Design the knob by which a microscopist sets and reads the fine focus. One turn moves the objective by 0.20 mm, and steps of 2.5 micrometres or finer must be readable.

- Datum: the outer face of the coarse knob, 60 mm across, which lies behind this part on the same axis. A flute in its rim serves as the index.
- The shaft is 3.9 mm in diameter and ends at 11 mm. It has a flat 1.55 mm from its centre, 4 mm long, centred at 5.8 mm.
- A wave washer, 7 x 11 mm, lies on the coarse knob. It must be kept centred and pressed to 0.9 mm height, where it pushes with 5 N.
- Turning takes about 9 N mm.
- The part must come off for service.
- Daily wiping with 70% ethanol; 5 to 40 °C.
- 2,000 a year.

Steps of 2.5 micrometres need at least 200 / 2.5 = 80 divisions. I use 100, so each is 2.0 micrometres. At 26.5 mm radius they lie 2 x 3.14 x 26.5 / 100 = 1.7 mm apart, which the eye separates easily. They sit on a flange 56.8 mm across, just inside the coarse knob's edge, close to its flutes.

Moulding in ABS gives scale, grip and hub in one shot. The grip is about 40 mm across, with 48 fine flutes; 9 N mm needs only 9 / 20 = 0.45 N there. It is hollow, with walls of about 2 mm, so that it does not sink. The hub is thicker, 3.6 mm and up to 6 mm at the set screw's lug, so the middle of the face can sink slightly; that mars only its looks.

The hub ends 0.9 mm from the coarse knob and presses the washer to that height. A nose of 6.6 mm centres it. The flange clears the coarse knob by 0.3 mm.

An M3 set screw bears on the shaft's flat. A lug beside the hub gives its thread length, and a 3.2 mm hole in the grip lets screw and key in.

The part in CadQuery (millimetres):

```python
"""Fine dial. z runs outward along the shaft; the datum, the coarse knob's outer face, lies at z = 84."""

import cadquery as cq

COARSE_Y = 84
FINE_Y = 98
WAVE_H = 0.9

FINE_D = 3.9
FINE_END = FINE_Y - 3
FINE_SET = COARSE_Y + 5.8

FINE_RIM, LUG_R = COARSE_Y + 0.3, 8
ticks = 100

z, r, seat = FINE_RIM, FINE_D / 2 + 0.06, COARSE_Y + WAVE_H

profile = (
    cq.Sketch()
    .polygon([
        (0, FINE_Y - 0.4), (8, FINE_Y - 0.4), (8.3, FINE_Y), (19.8, FINE_Y),
        (21, z + 2.3), (28.3, z + 1.5), (28.4, z), (18.8, z),
        (17.8, FINE_Y - 2.2), (5.8, FINE_Y - 2.2), (5.6, seat), (3.35, seat),
        (3.3, z), (r + 0.11, z), (r, FINE_END + 0.3), (0, FINE_END + 0.3),
        (0, FINE_Y - 0.4),
    ])
    .vertices(cq.selectors.NearestToPointSelector((19.8, FINE_Y, 0)))
    .fillet(2)
    .reset()
    .vertices(cq.selectors.NearestToPointSelector((17.8, FINE_Y - 2.2, 0)))
    .fillet(1)
    .reset()
)
knob = cq.Workplane("XZ").placeSketch(profile).revolve(360, (0, 0, 0), (0, 1, 0))

# lug for the set screw
lug = (
    cq.Workplane("XY", origin=((4.2 + LUG_R) / 2, 0, seat + 1.5))
    .placeSketch(cq.Sketch().rect(LUG_R - 4.2, 6).vertices().fillet(1).reset())
    .extrude(FINE_Y - 2 - (seat + 1.5), taper=-1)
)
knob = knob.union(lug)

# Round flutes along the conical grip
flute = (
    cq.Workplane(cq.Plane(
        origin=(20.3 + 1 - 0.35, 0, z + 8),
        xDir=(0, 1, 0),
        normal=(19.8 - 20.3, 0, FINE_Y - (z + 8)),
    ))
    .circle(1)
    .extrude(FINE_Y - (z + 8) + 2)
    .val()
)
flutes = (
    cq.Workplane("XY")
    .polarArray(0, 0, 360, 48)
    .eachpoint(lambda loc: flute.moved(loc))
)
knob = knob.cut(flutes)

# 2 micrometres each
marks = (
    cq.Workplane("XY", origin=(0, 0, z + 2.4))
    .polarArray(26.5, 0, 360, ticks)
    .box(2.6, 0.5, 2, combine=False)
)
knob = knob.cut(marks)

# Access hole in the skirt, and the M3 set screw hole through the lug to the bore
access = cq.Workplane("YZ", origin=(21 - 4, 0, FINE_SET)).circle(3.2 / 2).extrude(4 + 1)
set_screw = cq.Workplane("YZ", origin=(LUG_R - 7.2, 0, FINE_SET)).circle(3 / 2).extrude(7.2 + 1)
knob = knob.cut(access).cut(set_screw)

result = knob
```
